The free lower edge of a sheet-steel hood needs stiffening, and it must carry the pull handle. Quantity: 150 a year. Depths are from the machine's front face, heights from the floor, with the hood shut.

Two steel ribs, 830 mm apart inside, take the ends. Each has two holes for M4 screws, at depth 23, height 999 and at depth 42, height 960. The hood's skin ends directly above, at depth 8 to 10 and height 1,007.5; the visible face should carry on from it and lean inward toward the bottom. The ribs end at height 949. Tape feeders below reach up to 922 and must stay clear.

The handle has two feet with M5 threads, 230 mm apart, and is held by screws 10 mm long from behind. People pull on it with up to 100 N, many times a shift.

The same section runs the whole 830 mm and needs thick metal only where screws enter, which suits an extrusion. I use 6063-T6, sawn to length and powder coated.

The section is a slanted web 4 mm thick between two solid bosses. The face starts at depth 8, in line with the skin, and leans back 30 mm over its 58 mm of height. It ends at 949, level with the ribs and 27 mm above the feeders.

The bosses lie where the ribs' holes are. They give each M4 thread, 12 mm deep in the end face, at least 3 mm of metal all round. Being thick and far apart, they also stiffen the edge against the pull.

The handle's two screws pass through the web from behind. At 4 mm it leaves 6 mm of a 10 mm screw in the handle's foot.

The model, in OpenSCAD:

```openscad
// Hood rail.

$fn = 96;
eps = 0.01;

SIDES = [-1, 1];
HOOD_Y = 8;
HOOD_EDGE = 1007;
HOOD_LIP = [38, 949];
RIB_X = 415;
HANDLE_SPAN = 230;

M4_PITCH = 0.7;
M5_CLEARANCE = 5.5;

LIP_SLOPE = atan2(HOOD_LIP[0] - HOOD_Y, HOOD_EDGE - HOOD_LIP[1]);
HANDLE = [0, (HOOD_Y + HOOD_LIP[0]) / 2, (HOOD_EDGE + HOOD_LIP[1]) / 2];
LIP_BOSSES = [[23, 999], [42, 960]];
HOOD_RAIL_SCREW_LENGTH = 12;
HOOD_RAIL_SCREW_GRIP = 1.8;
HANDLE_SCREW_GRIP = 4;

// Tapped hole down from z = 0: blind, with room past the tip and the drill's run-on.
module tap(d, pitch, length, grip) {
    depth = ceil(length - grip + 1.5 * pitch);
    drill = depth + 3 * pitch;
    translate([0, 0, -drill])
        cylinder(d = d - pitch, h = drill + eps);
    translate([0, 0, -depth])
        cylinder(d = d, h = depth + eps);
}

// A slanted web of 4 between two screw bosses: it stiffens the hood's free edge and carries the handle.
module hood_rail_section() {
    lean = tan(LIP_SLOPE);
    wall = 4 / cos(LIP_SLOPE);
    low = [HOOD_Y + wall + (HOOD_EDGE - 965) * lean, 965];
    high = [HOOD_Y + wall + (HOOD_EDGE - 994) * lean, 994];
    polygon([
        [HOOD_Y, HOOD_EDGE], HOOD_LIP, [47, HOOD_LIP[1]], [47, low[1]],
        low, high, [28, high[1]], [28, HOOD_EDGE]
    ]);
}

difference() {
    rotate([90, 0, 90])
        linear_extrude(height = 2 * RIB_X, center = true)
            hood_rail_section();

    for (s = SIDES, at = LIP_BOSSES)
        translate([s * RIB_X, at[0], at[1]])
            rotate([0, s * 90, 0])
                tap(4, M4_PITCH, HOOD_RAIL_SCREW_LENGTH, HOOD_RAIL_SCREW_GRIP);

    // Clearance holes
    translate(HANDLE)
        rotate([90 + LIP_SLOPE, 0, 0])
            for (s = SIDES)
                translate([s * HANDLE_SPAN / 2, 0, -HANDLE_SCREW_GRIP - eps])
                    cylinder(d = M5_CLEARANCE, h = HANDLE_SCREW_GRIP + 2 * eps);
}
```
